Design the body of a two-finger gripper, 60 a year.

Datum: the roll axis on the upper face, fingers toward -z.
- Above: a gear, bolted on by four M4 on a 62 mm circle at 45 degrees. A wiper runs on the body's 82 mm outside.
- On the axis: an 8 mm screw in a 10 mm bush, 6 mm long. Its 43 mm gear, z -7 to -1, rests on a 21 x 4 mm thrust bearing.
- At x = 29: a 19 mm pinion level with that gear. Its motor, 22 x 48 mm, hangs below on two M2 at y = ±8.5.
- At x = -29: a camera with a 10 mm barrel. At (29, -17): a 2.5 mm lead.
- Fingers: 18 mm thick, on pins of 6 x 30 mm along x at y = ±31, z = -52.
- A cover with M3 screws at y = ±41, z = -13.5.

The screw pulls with up to 2500 N, reacted by the finger pins. Wet, dirty work.

Screw thrust and finger pins pull against each other, so I keep that path in one piece: a disc with two cheeks, milled from a 6061 block in two set-ups, one from each end, then cross-drilled from the sides.

The disc is 82 mm across and 18 mm thick. A 9 mm deep pocket holds both gears below the upper face, so the gear bolted on top closes it. The pocket's small end is set 1 mm inward of the pinion's axis, which keeps a 1.5 mm wall to the outside. The thrust bearing sits in a 2 mm recess, with 7 mm of metal under it.

The cheeks are 7 mm thick and 18.2 mm apart, so the fingers have 0.1 mm a side. At 2500 N each pin carries up to about 1500 N, side force included, or 750 N per cheek. It reaches 5.9 mm into each: 750 / (6 x 5.9) = 21 MPa. The pin holes are reamed in line through both cheeks, which keeps the fingers parallel. The cheeks end at x = 16.1 mm, just short of the motor.

CAD program (CadQuery, mm):

```python
"""Palm. Its upper face, z = 0 in the brief, lies at z = -76 here."""

import math
import cadquery as cq

PITCH = {2: 0.4, 3: 0.5, 4: 0.7, 5: 0.8, 6: 1, 8: 1.25}  # ISO 261, coarse
CLEARANCE = {2: 2.4, 3: 3.4, 4: 4.5, 5: 5.5, 6: 6.6, 8: 9}  # ISO 273, medium
COUNTERBORE = {2: 4.4, 3: 6, 4: 7.5, 5: 9.5, 6: 11, 8: 14}
TIGHT = 0.02  # taken off the hole for a pin that is pressed in
ROLL_GEAR_Z = (-76, -68)
PALM_D, PALM_Z, GEAR_FLOOR, PALM_PCD, CHEEK_END, CHEEK_T = 82, -94, -85, 62, -138, 7
GRIP_MODULE = 1
GRIP_TEETH = 41
GRIP_PINION_TEETH = 17
GRIP_CENTRES = GRIP_MODULE * (GRIP_TEETH + GRIP_PINION_TEETH) / 2
GRIP_MOTOR_PCD = 17
FINGER_T = 18
FINGER_PIVOT = (31, -128)
PIVOT_PIN = 6
HAND_CAMERA_X, GRIP_LEAD_AT = -29, (29, -17)


def level(z):
    return cq.Workplane("XY", origin=(0, 0, z))


def both(size, about=0):
    return about - size, about + size


def tapped(points, m, depth):
    """Tapped holes; a blind one is drilled three pitches deeper than its thread."""
    return points.cboreHole(round(m - PITCH[m], 1), m, depth, depth + 3 * PITCH[m])


def band(plane, r0, x1, r1):
    """The outline of a taut band round two circles, at the origin and at (x1, 0)."""
    lean = math.acos((r0 - r1) / x1)
    c, s = math.cos(lean), math.sin(lean)
    return (
        plane.moveTo(r0 * c, r0 * s)
        .threePointArc((-r0, 0), (r0 * c, -r0 * s))
        .lineTo(x1 + r1 * c, -r1 * s)
        .threePointArc((x1 + r1, 0), (x1 + r1 * c, r1 * s))
        .close()
    )


def make_palm():
    top, gap = ROLL_GEAR_Z[0], FINGER_T / 2 + 0.1
    floor_t = GEAR_FLOOR - PALM_Z

    palm = level(PALM_Z).circle(PALM_D / 2).extrude(top - PALM_Z)
    cheeks = (
        level(PALM_Z)
        .pushPoints([(x, 0) for x in both(gap + CHEEK_T / 2)])
        .rect(CHEEK_T, 2 * FINGER_PIVOT[0] + 12)
        .extrude(CHEEK_END - PALM_Z)
    )
    pocket = band(level(top), 23, GRIP_CENTRES - 1, 11.5).extrude(GEAR_FLOOR - top)
    palm = palm.union(cheeks).cut(pocket)

    palm = (
        palm.copyWorkplane(level(GEAR_FLOOR))
        .pushPoints([(0, 0)]).hole(21.2, 2)
        .pushPoints([(0, 0)]).hole(10, floor_t)
        .pushPoints([(GRIP_CENTRES, 0)]).hole(9, floor_t)
        .pushPoints([(GRIP_CENTRES, y) for y in both(GRIP_MOTOR_PCD / 2)])
        .cboreHole(CLEARANCE[2], COUNTERBORE[2], 3, floor_t)
    )
    palm = (
        palm.copyWorkplane(level(top))
        .pushPoints([(HAND_CAMERA_X, 0)]).hole(10.1, top - PALM_Z)
        .pushPoints([GRIP_LEAD_AT]).hole(7, top - PALM_Z)
    )
    palm = tapped(palm.polarArray(PALM_PCD / 2, 45, 360, 4), 4, 10)

    palm = (
        palm.copyWorkplane(cq.Workplane("YZ", origin=(gap + CHEEK_T, 0, 0)))
        .pushPoints([(y, FINGER_PIVOT[1]) for y in both(FINGER_PIVOT[0])])
        .hole(PIVOT_PIN - TIGHT, 2 * (gap + CHEEK_T))
    )
    for y in both(PALM_D / 2):
        side = cq.Plane(origin=(0, y, (PALM_Z + GEAR_FLOOR) / 2), xDir=(1, 0, 0), normal=(0, math.copysign(1, y), 0))
        palm = tapped(palm.copyWorkplane(cq.Workplane(side)).pushPoints([(0, 0)]), 3, 7)
    return palm


result = make_palm()
```
